Datum: middle of the round opening, at the shelf the lid rests on. Sizes in mm.
- Job: closes the top of a floor-cleaning robot over its dust bin; taken off by hand, without tools, at every emptying.
- Opening: radius 71.95 at the shelf; the deck around it is 1.6 above the shelf.
- Two bays, left and right, centred 13.5 forward and 24 wide. Their outer walls stand at radius 70.5 and lean in by 1° going down; the floor is 13.7 below the shelf.
- Each outer wall has a window 11 wide, with its top edge 9.9 below the shelf.
- Finger recess at the rear: a ball-shaped hollow of radius 25, centred 63 behind and 18.1 above.
- The bin's top lies 0.9 below the shelf. Bin and dust, 1.1 N, must stay in when the robot is turned over.
- Users drop it in slightly turned.
- Seen from above, beside a white deck; 200,000 a year.

The lid is a visible face with snaps that are used at every emptying, so it is moulded in ABS: a disc of radius 71.5 and 1.6 thick, flush with the deck and 0.45 clear all round.

Two legs reach 13.1 down into the bays and catch 0.55 under the windows' top edges. Passing the wall strains a leg by about 1.5 × 1.1 × 0.55 / 10.5² = 0.8 per cent, which ABS stands repeatedly. Each leg is a flat V, 23.4 wide at its root and 2.4 at its tip. The tip finds the bay from about 8° off, and the V then turns the lid home.

Over the finger recess the edge is 1.2 deeper, which gives the fingertip something to pull. A ring underneath ends 0.3 above the bin and keeps it in when the robot is upside down. The pin gate sits in the middle of the face, inside a shallow ring. Two mould slides form the legs' outer faces.

CAD program (FreeCAD, mm):

```python
"""Lid. The brief's datum lies at (0, -8.5, 57.9) here; +y is forward and +z is up."""

import math
import FreeCAD as App
import Part
from FreeCAD import Vector

WALL = 1.6  # the lid's thickness
SIDES = (-1, 1)


def tan(angle):
    return math.tan(math.radians(angle))


DECK_Z = 59.5
LID_R = 71.5
LID_Y = -8.5
LID_T = WALL
LID_Z = DECK_Z - LID_T
SCOOP_R = 25
SCOOP_Y = -71.5
SCOOP_UP = 16.5
LID_LIP = 1.2  # the lid's edge is deeper over the recess
BAY_R = 70.5
BAY_Y = 5
BAY_W = 24
DETENT = 0.55
DETENT_Z = 48
LEG_TIP = 44.8
LEG_R, LEG_T, LEG_ANGLE = BAY_R - 1.2, 1.1, math.degrees(math.asin((BAY_Y - LID_Y) / BAY_R))  # a leg's root, seen from the lid's middle
BIN_TOP = 55
COVER_TOP = BIN_TOP + 2


def outline(points):
    """A polygon face with the given corners."""
    return Part.Face(Part.makePolygon(points + [points[0]]))


def spin(corners, at=(0, 0)):
    """Revolves an outline of (r, z) about an upright axis."""
    face = outline([Vector(r, 0, z) for r, z in corners])
    return face.revolve(Vector(0, 0, 0), Vector(0, 0, 1), 360).translated(Vector(*at, 0))


def across(corners, x0, x1):
    """Extrudes an outline of (y, z) from x0 to x1."""
    return outline([Vector(x0, y, z) for y, z in corners]).extrude(Vector(x1 - x0, 0, 0))


def along(corners, y0, y1):
    """Extrudes an outline of (x, z) from y0 to y1."""
    return outline([Vector(x, y0, z) for x, z in corners]).extrude(Vector(0, y1 - y0, 0))


def scoop_ball(r):
    return Part.makeSphere(r, Vector(0, SCOOP_Y, DECK_Z + SCOOP_UP))


wall = BAY_R - (LID_Z - DETENT_Z) * tan(1)
section = [(LEG_R - LEG_T, LID_Z), (LEG_R, LID_Z), (wall - 0.25, DETENT_Z + 0.25), (wall + DETENT, DETENT_Z - DETENT), (wall - 0.45, LEG_TIP), (wall - 1.15, LEG_TIP)]
blade = along(section, -BAY_W, BAY_W)

# each is a flat V, which turns the lid into its place from 8 degrees off
vee = across([(BAY_Y + s * half, z) for s, half, z in ((-1, BAY_W / 2 - 0.3, LID_Z), (1, BAY_W / 2 - 0.3, LID_Z), (1, 1.2, LEG_TIP), (-1, 1.2, LEG_TIP))], -LID_R, LID_R)
legs = []
for s in SIDES:
    leg = blade.rotated(Vector(0, 0, 0), Vector(0, 0, 1), 90 - s * (90 - LEG_ANGLE))
    legs.append(leg.translated(Vector(0, LID_Y, 0)).common(vee))

lip = spin([(LID_R - 1.2, LID_Z), (LID_R, LID_Z), (LID_R - 0.05, LID_Z - LID_LIP), (LID_R - 1.1, LID_Z - LID_LIP)], (0, LID_Y))
lip = lip.common(scoop_ball(SCOOP_R - 0.6))

lid = Part.makeCone(LID_R, LID_R - 0.05, LID_T, Vector(0, LID_Y, LID_Z))
lid = lid.makeFillet(0.3, [e for e in lid.Edges if e.CenterOfMass.z > DECK_Z - 0.1])
lid = lid.cut(spin([(0.8, DECK_Z), (0.9, DECK_Z - 0.25), (1.7, DECK_Z - 0.25), (2, DECK_Z)], (0, LID_Y)))  # a shallow ring round the gate
rib = spin([(39.5, LID_Z), (40.5, LID_Z), (40.4, COVER_TOP + 0.3), (39.6, COVER_TOP + 0.3)], (0, LID_Y))  # keeps the bin in when the robot is turned over
lid = lid.multiFuse([rib, lip] + legs).removeSplitter()

result = lid
Part.show(result)
```
